- Joins two corner posts across the front or the rear of a battery cabinet's base. The same rail serves both ends.
- Datum: middle of its length, outer face, underside.
- Corner posts 60 mm high, 613 mm apart, stand at its ends and are joined to it.
- A foot plate, 3 mm thick, lies under the last 36 mm of each end and is joined to it too.
- A rear panel lies on the outer face: M6 screws at -250, 0 and 250 mm, 20 mm up.
- A floor plate lies on top, 60 mm up: M6 screws at -200 and 200 mm, 22 mm in. A door check's pivot takes one more at -100 mm.
- At the front, a door buffer strikes the outer face 38 mm up.
- Cable slots in the floor begin 50 mm in.
- Load on a pallet truck: 2.8 kN down at each corner, 327 mm from the middle, carried by forks centred 190 mm from the middle.
- Dry room; 2,000 a year.

The rail needs a flat outer face, a flat top and a flat underside for the forks, so it is a channel, 60 mm high and 40 mm deep, open to the inside. It is laser cut and bent from 2.5 mm S235, which welds cleanly to the posts, and is zinc plated with the finished base.

The forks bend it most. The moment at a fork is 2.8 kN x 137 mm, about 385 N m, and it stays the same from one fork to the other. Between them the top flange is weakened by the screw hole at -100 mm, and the section modulus there is about 5,400 mm³. The stress at that hole is about 71 MPa, well below the 235 MPa yield.

All six screw points are 8.7 mm holes for self-clinching M6 nuts, since 2.5 mm is too thin for a useful M6 thread. Every rail has all six holes, so one piece fits front and rear; holes without a screw stay empty.

The part in CadQuery (millimetres):

```python
"""Base end rail."""

import cadquery as cq

CLINCH_HOLE = {4: 5.4, 5: 6.4, 6: 8.7}
WIDTH = 700
DEPTH = 830
SKIN = 1.5
DOOR_DEPTH = 21
DOOR_GAP = 4
MID_Z = 1033  # middle of the screw rows, the hinges and the handle
BODY_X, BODY_Y = WIDTH / 2, (DEPTH - DOOR_DEPTH - DOOR_GAP) / 2
RETURN_PLAY = 1  # between the frame and each return of a side panel
FRAME_X = BODY_X - SKIN
FRAME_Y = BODY_Y - SKIN - RETURN_PLAY
EDGE_SCREW_X, EDGE_SCREW_RISE = (-250, 0, 250), 913
BASE_Z, BASE_W = 100, 40
BASE_H, BASE_T = 60, 2.5
POST = 40
FLOOR_SCREW_X, FLOOR_SCREW_Y = 200, 378
UPRIGHT_T = 2
POST_END = UPRIGHT_T + POST  # from the frame's corner to where the base rails begin
STAY_POST_X = 100


def rounded_bar(y, z, height, r):
    """A bar along x from y to the open side of the channel, with its two back edges rounded."""
    return (
        cq.Workplane("XY", origin=(0, y, z))
        .box(2 * (FRAME_X - POST_END), BASE_W - y, height, centered=(True, False, False))
        .edges("|X and <Y")
        .fillet(r)
    )


def base_channel():
    return rounded_bar(0, 0, BASE_H, 2 * BASE_T).cut(
        rounded_bar(BASE_T, BASE_T, BASE_H - 2 * BASE_T, BASE_T)
    )


rail = (
    base_channel()
    .copyWorkplane(cq.Workplane("XZ"))
    .pushPoints([(x, MID_Z - EDGE_SCREW_RISE - BASE_Z) for x in EDGE_SCREW_X])
    .hole(CLINCH_HOLE[6], BASE_T)
    .copyWorkplane(cq.Workplane("XY", origin=(0, 0, BASE_H)))
    .pushPoints([(x, FRAME_Y - FLOOR_SCREW_Y) for x in (-FLOOR_SCREW_X, -STAY_POST_X, FLOOR_SCREW_X)])
    .hole(CLINCH_HOLE[6], BASE_T)
)

result = rail
```
